When a thumb presses one end of a keyboard's 94 mm space bar with 0.6 N, something must carry the motion to the other end, so that the bar stays level through 2.5 mm of travel. The bar has two snap seats of 1.25 mm bore, 2 mm wide, at x = ±40, whose axis is 3.9 mm above the frame at rest; the frame has two hooks, 2 mm wide, also at x = ±40, each with a channel 1.3 mm high that runs from 7.9 to 10.2 mm in front of that axis. The part must fit under the bar, within x = ±45, and turn and slide there for years in dry indoor air without rusting; 3,000 are needed a year.

A torsion bar does this in one piece: a straight wire turning in the two seats, with an arm at each end that must swing with the other.

- **Wire:** 1.2 mm stainless 304, bare. It has 0.05 mm of play in the seats and 0.1 under the hooks.
- **Arms:** 9.5 mm long, 86 mm apart. They swing from 20 to 4.5 degrees, so the ends slide only 0.5 mm in the 2.3 mm channels.
- **Ends:** turned in by 5 mm. With bends of 1.8 mm radius, the straight part runs from x = 41.2 to 38 and covers the whole hook.
- **Stiffness:** 0.6 N at one seat puts about 0.3 N on each hook, or 2.9 N mm in the wire. Over 86 mm it twists 0.016 rad, so the two seats differ by about 0.15 mm in height. The play adds 0.05 mm at the seats and 0.1 at the hooks, which makes about 0.3 mm in all.

All four bends share one radius, so a wire bender makes it with one tool and cuts it from the coil.

CAD program (FreeCAD, mm):

```python
"""Space stabiliser."""

import math

import FreeCAD as App
import Part
from FreeCAD import Vector

WIRE_SPANS = {"Tab key": 21, "Lock key": 21, "Double key": 30, "Shift key": 30, "Space bar": 86}  # a stabiliser wire keeps each wide key level
WIRE_D = 1.2
WIRE_R = 1.8
WIRE_ARM = 9.5
WIRE_END = 5
span = WIRE_SPANS["Space bar"]

x = span / 2
inset = WIRE_R * (1 - math.sqrt(0.5))  # from a sharp corner to the middle of its bend, along each axis

points = [
    Vector(WIRE_END - x, -WIRE_ARM, 0),
    Vector(WIRE_R - x, -WIRE_ARM, 0),
    Vector(-x, WIRE_R - WIRE_ARM, 0),
    Vector(-x, -WIRE_R, 0),
    Vector(WIRE_R - x, 0, 0),
    Vector(x - WIRE_R, 0, 0),
    Vector(x, -WIRE_R, 0),
    Vector(x, WIRE_R - WIRE_ARM, 0),
    Vector(x - WIRE_R, -WIRE_ARM, 0),
    Vector(x - WIRE_END, -WIRE_ARM, 0),
]
bends = [
    Vector(inset - x, inset - WIRE_ARM, 0),
    Vector(inset - x, -inset, 0),
    Vector(x - inset, -inset, 0),
    Vector(x - inset, inset - WIRE_ARM, 0),
]

edges = [Part.LineSegment(points[0], points[1]).toShape()]
for i, middle in enumerate(bends):
    start, end, following = points[2 * i + 1:2 * i + 4]
    edges.append(Part.Arc(start, middle, end).toShape())
    edges.append(Part.LineSegment(end, following).toShape())
path = Part.Wire(edges)

profile = Part.Wire([Part.makeCircle(WIRE_D / 2, points[0], Vector(1, 0, 0))])
wire = path.makePipeShell([profile], True, False)

result = wire
Part.show(result)
```
